Each wheel of a tracked robot drives two belts side by side. An inner pulley carries half of the wide one; this part carries its other half and the narrow belt.

Datum: wheel axis, inner edge of the narrow belt, z outward, mm.
- Belts: T10, 66 teeth round the wheel, V-guide 13 wide and 6.5 high along the middle. Wide belt z -126 to -26; narrow belt z 0 to 85.
- Inner pulley: face at z -76, six M6 threads on 88, first at 30°; a tooth gap at 0°, with which this part's teeth must line up.
- Hub: 68 diameter to z 88, with a 72 collar from z -76 to -72; relieved to 63 between its seats, which are z -72 to -56 and 72 to 88.
- Six axle screws, heads 10.5, on some wheels with washers of 12, must pass along the same circle from 0°.
- A swinging plate begins at z 94; its screws' heads stand in to z 91.8.
- 68 N m peak; belt pulls 700 and 650 N; 981 N of weight on the narrow belt.
- Grit, mud, water. Eight a year.

One piece for both belts needs only one torque joint: 68 / (6 × 0.044) = 258 N on each M6 screw. It starts at the wide belt's middle, so its half of the guide groove slides in from outside.

Sintered PA12 suits eight a year. It makes teeth, grooves, webs and slots in one go, with no mould and no undercut to worry about.

The rims are 6 mm thick at the teeth and 3.15 mm under the gaps between them. A 2.5 mm web stands under the middle of each belt half, with six ribs to keep it flat. Grit would pack under the belts, so there is a 4.4 mm slot below every tooth gap, and 34 mm windows in the webs let it out.

The six screws sit deep inside, at z -68. 12 mm holes let heads and driver through, and brass sleeves 8 mm long take the clamping that nylon would creep under. Six 13 mm holes pass the axle's screws. The pulley ends at z 88, 6 mm from the swinging plate and 3.8 mm from its screws' heads.

The part in FreeCAD (millimetres):

```python
"""Flipper pulley. Carries the flipper's belt, and the outer half of the main belt, into which it slides."""

import math
import FreeCAD as App
import Part
from FreeCAD import Vector

Z = Vector(0, 0, 1)


def sin(degrees):
    return math.sin(math.radians(degrees))


def cos(degrees):
    return math.cos(math.radians(degrees))


def circle_of(d, count, first=0):
    return [(d / 2 * cos(first + k * 360 / count), d / 2 * sin(first + k * 360 / count)) for k in range(count)]


SLEEVE_D, SLEEVE_L, SLEEVE_PROUD = 9, 8, 0.2  # brass sleeves take the screws' load in printed pieces
BELT_PITCH = 10
BELT_LAND = 1
BELT_TOOTH = 2.5
GUIDE_W, GUIDE_H, GUIDE_ANGLE, GUIDE_PLAY = 13, 6.5, 20, 0.5  # K13 V-guide along the middle of the belts' teeth
MAIN_TEETH = 66
MAIN_W, FLIPPER_W = 100, 85
MAIN_X, FLIPPER_X = 146, 272  # inner edges of the belts, from the robot's middle
RIM, RIB, PULLEY_FLANGE = 6, 2.5, 3
AXLE_BOLT_CIRCLE, ACCESS_D = 88, 13  # the axles' screws are reached, and pass, through the wheels
PULLEY_BOLTS = circle_of(AXLE_BOLT_CIRCLE, 6, 30)
GRIT_SLOT, GRIT_LAND, WEB_WINDOW = 4.4, 4, 34  # a slot under each tooth gap, the rim left at its ends, and the webs' windows
PULLEY_NOSE_D = 106
HUB_D = 68
HUB_COLLAR = 4
SPINDLE_BOLTS = circle_of(AXLE_BOLT_CIRCLE, 6)


def disc(d, z, thickness, x=0, y=0):
    """A round slab from height z upward."""
    return Part.makeCylinder(d / 2, thickness, Vector(x, y, z))


def spun(points):
    """The solid of an outline of (diameter, height) turned about the Z axis."""
    outline = [Vector(d / 2, 0, z) for d, z in points]
    return Part.Face(Part.makePolygon(outline + outline[:1])).revolve(Vector(0, 0, 0), Z, 360)


def for_sleeves(points, z, thickness):
    """Holes down from height z through a printed piece, relieved so that the screws' heads bear on the sleeves."""
    relief = thickness - SLEEVE_L + SLEEVE_PROUD
    tools = []
    for x, y in points:
        tools.append(disc(SLEEVE_D, z - thickness, thickness, x, y))
        tools.append(disc(11, z - relief, relief, x, y))
    return tools


def guide_flank(depth, play=0):
    """From a belt's middle to the flank of its V-guide, that deep under the roots of its teeth."""
    return GUIDE_W / 2 + play - depth * math.tan(math.radians(GUIDE_ANGLE))


MAIN_END = MAIN_X + MAIN_W / 2  # the two pulleys of a wheel meet under the main belt's guide


def rim_bore(teeth):
    return teeth * BELT_PITCH / math.pi - 2 * (BELT_LAND + 0.05 + RIM)


def half_rim(teeth, width):
    """One half of a T10 rim, upward from the belt's middle, with a flank of the guide's groove and a flange; a tooth gap lies on +x.
    Grit is pressed out through the slots."""
    r, inner, edge = teeth * BELT_PITCH / 2 / math.pi, rim_bore(teeth) / 2, width / 2 + 0.5
    land, floor, slots = inner + RIM, r - BELT_LAND - BELT_TOOTH - 0.4, guide_flank(0, GUIDE_PLAY) + GRIT_LAND
    gap = [(land, -3.2), (floor, -2), (floor, 2), (land, 3.2)]
    outline = []
    for k in range(teeth):
        for rho, u in gap:
            a = k * 360 / teeth + math.degrees(u / r)
            outline.append(Vector(rho * cos(a), rho * sin(a), 0))
    rim = Part.Face(Part.makePolygon(outline + outline[:1])).extrude(Vector(0, 0, edge))
    rim = rim.fuse(disc(2 * r + 4, edge, PULLEY_FLANGE - 0.5))
    rim = rim.cut(spun([(0, 0), (2 * land + 2, 0), (2 * land + 2, guide_flank(-1, GUIDE_PLAY)), (2 * inner, guide_flank(RIM, GUIDE_PLAY)), (2 * inner, width), (0, width)]))
    slot = Part.makeBox(RIM + 1, GRIT_SLOT, edge - GRIT_LAND - slots, Vector(land - RIM - 0.5, -GRIT_SLOT / 2, slots))
    return rim.cut([slot.rotated(Vector(0, 0, 0), Z, k * 360 / teeth) for k in range(teeth)])


def toothed_rim(teeth, z, width, halves=(-1, 1)):
    """Under a belt that lies from z upward, or under one half of it."""
    half = half_rim(teeth, width)
    middle = Vector(0, 0, z + width / 2)
    return [half.rotated(Vector(0, 0, 0), Vector(1, 0, 0), 0 if side > 0 else 180).translated(middle) for side in halves]


def spokes(teeth, z, width, hub_d, first_rib, halves=(-1, 1)):
    """A web under the middle of each half of a rim carries the torque, and six ribs keep it flat."""
    bore, mouth, middle = rim_bore(teeth), guide_flank(0, GUIDE_PLAY), z + width / 2
    pieces = []
    for side in halves:
        level = middle + side * (mouth + width / 2) / 2 - RIB / 2
        windows = [disc(WEB_WINDOW, level - 1, RIB + 2, x, y) for x, y in circle_of(bore - WEB_WINDOW - 16, 6, first_rib + 30)]
        pieces.append(disc(bore + 1, level, RIB).cut(windows))
    low, high = (middle + (side * width / 2 if side in halves else -side * mouth) for side in (-1, 1))
    rib = Part.makeBox((bore - hub_d) / 2 + 1, RIB, high - low, Vector(hub_d / 2 - 0.5, -RIB / 2, low))
    pieces += [rib.rotated(Vector(0, 0, 0), Z, first_rib + 60 * k) for k in range(6)]
    if len(halves) == 1:
        return pieces[0].fuse(pieces[1:])
    # the floor of the guide's groove
    floor, toe = bore + 2 * (RIM - GUIDE_H - 1), guide_flank(RIM - 1, GUIDE_PLAY)
    pieces.append(disc(bore + 1, middle - mouth - 1, 2 * mouth + 2).cut(disc(floor - 2 * RIB, middle - mouth - 2, 2 * mouth + 4)))
    groove = disc(bore + 2, middle - toe, 2 * toe).cut(disc(floor, middle - toe - 1, 2 * toe + 2))
    return pieces[0].fuse(pieces[1:]).cut(groove)


nose, end = MAIN_END - FLIPPER_X, FLIPPER_W + PULLEY_FLANGE
pulley = disc(HUB_D + 6, nose, end - nose)
pulley = pulley.fuse(spokes(MAIN_TEETH, MAIN_X - FLIPPER_X, MAIN_W, HUB_D + 6, 15, [1]))
pulley = pulley.fuse(spokes(MAIN_TEETH, 0, FLIPPER_W, HUB_D + 6, 15))
pulley = pulley.fuse(disc(PULLEY_NOSE_D, nose, SLEEVE_L)).removeSplitter()
pulley = pulley.cut(disc(HUB_D + 0.2, nose, end - nose))
pulley = pulley.cut(disc(HUB_D + 4.4, nose, HUB_COLLAR))
pulley = pulley.cut([disc(ACCESS_D, nose, end - nose, x, y) for x, y in SPINDLE_BOLTS])
pulley = pulley.cut([disc(12, nose + SLEEVE_L, end - nose - SLEEVE_L, x, y) for x, y in PULLEY_BOLTS])  # the screws and their driver pass the webs
pulley = pulley.cut(for_sleeves(PULLEY_BOLTS, nose + SLEEVE_L, SLEEVE_L))
pulley = pulley.fuse(toothed_rim(MAIN_TEETH, MAIN_X - FLIPPER_X, MAIN_W, [1]))
pulley = pulley.fuse(toothed_rim(MAIN_TEETH, 0, FLIPPER_W))

result = pulley.removeSplitter()
Part.show(result)
```
